Each arm port of a glove box needs a ring in an oval hole through its 10 mm front panel: a half circle of 103 mm radius below the centre, rising to 129 mm above. Outside, it takes two sleeves at once, with 4 mm cords, on an oval 210 mm wide and 236 mm high; inside, it seals against a plug's sponge, 6 mm thick and 8 mm wide on a similar oval of 97 mm lower radius. The plug's bar, whose ends are 40 mm wide and reach 90 mm from the centre, locks by a 90° turn from upright to level, anticlockwise as seen from outside, and must then pull with 50 N, its ends' inner faces 16 mm ahead of the sponge's back. An arm needs 140 mm clear, air must be sucked from the sleeve at its lowest point, and 300 rings are made a year.

One ring has to hold sleeves, seal a plug and lock a bar. That is too much shape to machine, and 300 a year is too few for an injection tool, so it is cast in polyurethane, with slides for the grooves.

The collar has two grooves 4.5 mm wide and 2.5 mm deep, one for each sleeve's cord. The bore tapers inwards from 200 to 184 mm wide, which also gives draft.

Two lugs in the bore carry the bar: a 6° ramp, then a flat, where the pull cannot turn it back. They leave 164 mm for the arm. A round bead behind them ends 12 mm from the flats. This leaves 4 mm for the 6 mm sponge, a squeeze of one third.

The flange takes seven blind M4 threads from inside. Its 2 mm rim meets the panel and sets a gasket's squeeze. The eighth place, at the bottom, is the suction passage, cross-drilled into the bore and plugged at the edge.

The part in CadQuery (millimetres):

```python
"""Port ring."""

from math import radians, sqrt, tan
import cadquery as cq

FLANGE_R, FLANGE_N, COLLAR_R, COLLAR_N = 123, (2, 14), 105, 45
MOUTH_R, BORE_R, SPIGOT_R, SPIGOT_N = 100, 92, 102, -16
EGG, BORE_EGG = 45, 32  # offsets of the arcs that raise the top of the oval
SLEEVE_GROOVES = (26, 36)  # each 4.5 x 2.5, for a sleeve's O-ring
BOLT_R = 113
RING_TAP = 9.1
RIM_R = 121
LUG_R, LUG_TURN, SEAT_N, RAMP = 82, 15, -6, 6
BEAD_R = 97
BEAD = (2.5, 2)


def about(middle, size):
    return middle - size / 2, middle + size / 2


def mid(span):
    return sum(span) / 2


def shoulder(r, rise=EGG):
    """Where the oval's side arc meets its top arc."""
    return (r + rise) / sqrt(2) - rise, (r + rise) / sqrt(2)


def egg(r, rise=EGG, n=0):
    """The oval of the ports: a half circle below, and three tangent arcs above."""
    x, y = shoulder(r, rise)
    return (
        cq.Workplane("XY", origin=(0, 0, n))
        .moveTo(-r, 0)
        .threePointArc((0, -r), (r, 0))
        .tangentArcPoint((x, y), relative=False)
        .threePointArc((0, r + rise * (2 - sqrt(2))), (-x, y))
        .tangentArcPoint((-r, 0), relative=False)
        .close()
    )


def oval(r, w):
    return egg(r, n=w[0]).extrude(w[1] - w[0])


# The right half of the bolt circle, from the bottom to the top
BOLT_CURVE = (
    cq.Workplane("XY")
    .moveTo(0, -BOLT_R)
    .threePointArc((BOLT_R / sqrt(2), -BOLT_R / sqrt(2)), (BOLT_R, 0))
    .tangentArcPoint(shoulder(BOLT_R), relative=False)
    .tangentArcPoint((0, BOLT_R + EGG * (2 - sqrt(2))), relative=False)
    .wire()
    .val()
)
SUCTION, *SIDE, TOP = [(v.x, v.y) for v in BOLT_CURVE.positions([k / 4 for k in range(5)])]
RING_SCREWS = SIDE + [TOP] + [(-x, y) for x, y in SIDE]


def ring_casting():
    body = oval(FLANGE_R, (0, FLANGE_N[1])).faces(">Z").edges().fillet(2)
    body = body.cut(oval(RIM_R, (0, FLANGE_N[0])))  # the rim that is left sets the gasket's squeeze
    body = body.union(oval(COLLAR_R, (FLANGE_N[1], COLLAR_N)))
    body = body.union(oval(SPIGOT_R, (SPIGOT_N, FLANGE_N[0])))
    for n in SLEEVE_GROOVES:
        w = about(n, 4.5)
        body = body.cut(oval(COLLAR_R + 1, w).cut(oval(COLLAR_R - 2.5, w)))

    mouth = cq.Solid.makeLoft(
        [egg(BORE_R, BORE_EGG, SEAT_N).val(), egg(MOUTH_R, n=COLLAR_N).val()], True
    )
    body = body.cut(cq.Workplane(obj=mouth))
    body = body.cut(egg(BORE_R, BORE_EGG, SPIGOT_N).extrude(SEAT_N - SPIGOT_N))
    bore_edges = body.faces("<Z").val().innerWires()[0].Edges()
    body = body.newObject(bore_edges).fillet(1.5)

    # a round bead presses the plug's seal
    w = (SPIGOT_N - BEAD[1], SPIGOT_N)
    bead = oval(BEAD_R + BEAD[0] / 2, w).cut(oval(BEAD_R - BEAD[0] / 2, w))
    body = body.union(bead.faces("<Z").edges().fillet(1))

    # each lug is a flat seat and a ramp, run dry
    lug = (
        cq.Workplane("YZ", origin=(LUG_R, 0, 0))
        .polyline([
            (50, SPIGOT_N),
            (50, SEAT_N),
            (0, SEAT_N),
            (-60, SEAT_N - 60 * tan(radians(RAMP))),
            (-60, SPIGOT_N),
        ])
        .close()
        .extrude(SPIGOT_R - LUG_R)
        .faces("<X")
        .edges("<Z")
        .fillet(1.5)
    )
    for turn in (-LUG_TURN, 180 - LUG_TURN):
        turned = lug.rotate((0, 0, 0), (0, 0, 1), turn)
        body = body.union(turned.intersect(oval(SPIGOT_R - 2, (SPIGOT_N, 0))))
    return body


gasket_face = cq.Workplane("XY", origin=(0, 0, FLANGE_N[0]))
flange_edge = cq.Workplane("XZ", origin=(0, -FLANGE_R, mid(FLANGE_N)))

result = (
    ring_casting()
    .cut(gasket_face.pushPoints(RING_SCREWS).circle(4 / 2).extrude(RING_TAP))
    .cut(gasket_face.pushPoints(RING_SCREWS).circle(3.3 / 2).extrude(RING_TAP + 1.2))
    .cut(gasket_face.pushPoints([SUCTION]).circle(3 / 2).extrude(7))  # suction passage to the sleeve
    .cut(flange_edge.circle(3.3 / 2).extrude(-32))
    .cut(flange_edge.circle(4 / 2).extrude(-7))
)
```
